The link keeps a crawler's camera carrier level while a parallel arm lifts it. 200 a year, outdoors and wet.

Take its lower pivot as zero, x forward, z up, in mm. With the arm raised, the upper pivot is at (190, 300). From there the linkage swings 8° further up and 57° forward and down. Both pivots are 8 mm pins with 7.65 between shoulder and washer; flanged plastic bushes, 10 outside with a 1 mm flange, run on them.

The arm's hub turns in the link's own plane, about a shaft at (46, -13). It is 26 wide and reaches 36 from that shaft, pointing almost straight up when raised. A 14 mm post on the arm, at (165, 208) when raised, is to catch the link if somebody tips the folded camera up.

Somebody leaning on the folded camera pulls 680 N through the link.

A straight link won't go: folded down, the line between its pivots passes only 13.5 from the arm's shaft, and the hub there has a 13 radius. So the link bows backward, about 49 off that line, and passes over the hub. Its front edge comes back in near the upper pivot, where the arm's post can catch it.

The bow turns pull into bending. The belly is 16 wide and 6.35 thick: 680 × 49 / 271 plus 7 gives about 130 MPa. Stainless 304 yields at 215, and it needs no coating in the wet. Twice the load would bend it.

The plate's thickness and a 1 mm bush flange fit the 7.65 between shoulder and washer. Eyes 20 across leave 5 of metal round the 10 bush holes, and radii of 12 blend them into the belly. The outline is flat and curved, so it is laser-cut; only the bush holes are reamed.

The model, in CadQuery:

```python
"""Rear link with the arm raised, drawn flat: x forward, y up. The origin is the crawler's, so the lower pivot lies at (-153, 191)."""

import math
import cadquery as cq

LIFT, ARM_SPAN, LINK_OFFSET = (-107, 178), (190, 300), (-46, 13)
ARM_TOP = (LIFT[0] + ARM_SPAN[0], LIFT[1] + ARM_SPAN[1])
LINK_FOOT, LINK_TOP = [(x + LINK_OFFSET[0], z + LINK_OFFSET[1]) for x, z in (LIFT, ARM_TOP)]
ARM_T = 6.35
BUSH_D = 10
EYE_R = 10
LINK = [(-146.5, 193), (-159.5, 255, 100), (-77, 390, 510), (41, 486), (33, 496), (-89, 401, 526), (-177, 258, 116), (-159, 189)]

# The bar, with its bends rounded
link = cq.Workplane("XY").polyline([p[:2] for p in LINK]).close().extrude(ARM_T)
for x, y, radius in [p for p in LINK if len(p) == 3]:
    link = link.edges(cq.selectors.NearestToPointSelector((x, y, ARM_T / 2))).fillet(radius)

# The eyes, each circle starting inside the bar so that its seam vanishes in the union
for eye, inward in ((LINK_FOOT, (0, 1, 0)), (LINK_TOP, (-1, -1, 0))):
    plane = cq.Plane(origin=(*eye, 0), xDir=inward, normal=(0, 0, 1))
    link = link.union(cq.Workplane(plane).circle(EYE_R).extrude(ARM_T))

# Fillets where the bar runs into the eyes
link = (
    link.edges("|Z")
    .filter(lambda e: any(abs(math.dist(e.Center().toTuple()[:2], eye) - EYE_R) < 0.01 for eye in (LINK_FOOT, LINK_TOP)))
    .fillet(12)
)

link = (
    link.faces(">Z")
    .workplane(origin=(0, 0, ARM_T))
    .pushPoints([LINK_FOOT, LINK_TOP])
    .hole(BUSH_D)
)

result = link
```
